The front wheel of a small tracked robot needs something to turn on, 200 a year.

Measure from the floor of a shallow guide in the plastic chassis wall: 12.4 mm wide, 1 mm deep, with a 3.4 mm slot through it. The part slides 3 mm along this guide to tighten the track and is then locked by an M3 screw through its middle. The screw's 7 mm washer presses on the outer end with about 830 N, and the wall must not be crushed; 12 MPa is acceptable.

The wheel has a 5.2 mm bore and a hub from 1.6 to 16.6 mm. It must stay free when the screw is tight. The track runs 11.3 mm out. There a hand leaning on the robot gives 14 N upward, from the floor, and a jam in reverse 16 N along the robot. It works dry, indoors.

The clamping force has to bypass the wheel, so the sleeve is longer than the hub and carries the 830 N itself. The journal is 5 mm with a 3.2 mm bore; on its chamfered end face that is 830 / 7.2 mm² = 115 MPa: too much for a printed sleeve, little for steel. Hand and jam together bend it at the collar by 21 N x 9.8 mm / 10.2 mm³ = 20 MPa. It is turned from free-cutting bar and zinc plated.

The journal leaves 0.2 mm in the wheel's bore. It is 15.4 mm long against a 15 mm hub, so the wheel keeps 0.4 mm of end play when the screw is tight.

A 12 mm collar slides in the guide and spreads the force on the wall to about 10 MPa, after allowing for the slot. At 1.5 mm thick it stands 0.5 mm out of the guide, and the wheel runs against it rather than the wall. Both ends have 0.3 mm chamfers.

The part in FreeCAD (millimetres):

```python
"""Axle sleeve."""

import FreeCAD as App
import Part
from FreeCAD import Vector

WHEEL_X, WHEEL_W = 33.6, 20  # inner face, width
DISH_DEPTH = 5
BODY_W = 66
SLEEVE_D, SLEEVE_BORE, COLLAR_D, COLLAR_T, COLLAR_SUNK, SLEEVE_CHAMFER = 5, 3.2, 12, 1.5, 1, 0.3
END_PLAY = 0.3
COLLAR_X = BODY_W / 2 - COLLAR_SUNK
WASHER_X = WHEEL_X + WHEEL_W - DISH_DEPTH + END_PLAY
JOURNAL_L = WASHER_X - COLLAR_X - COLLAR_T
SLEEVE_L = COLLAR_T + JOURNAL_L

# z = 0 bears on the floor of its guide in the body's wall
sleeve = Part.makeCylinder(SLEEVE_D / 2, SLEEVE_L)
sleeve = sleeve.fuse(Part.makeCylinder(COLLAR_D / 2, COLLAR_T)).removeSplitter()
ends = [e for e in sleeve.Edges if e.CenterOfMass.z < 0.01 or e.CenterOfMass.z > SLEEVE_L - 0.01]
sleeve = sleeve.makeChamfer(SLEEVE_CHAMFER, ends)
sleeve = sleeve.cut(Part.makeCylinder(SLEEVE_BORE / 2, SLEEVE_L + 2, Vector(0, 0, -1)))

result = sleeve
Part.show(result)
```
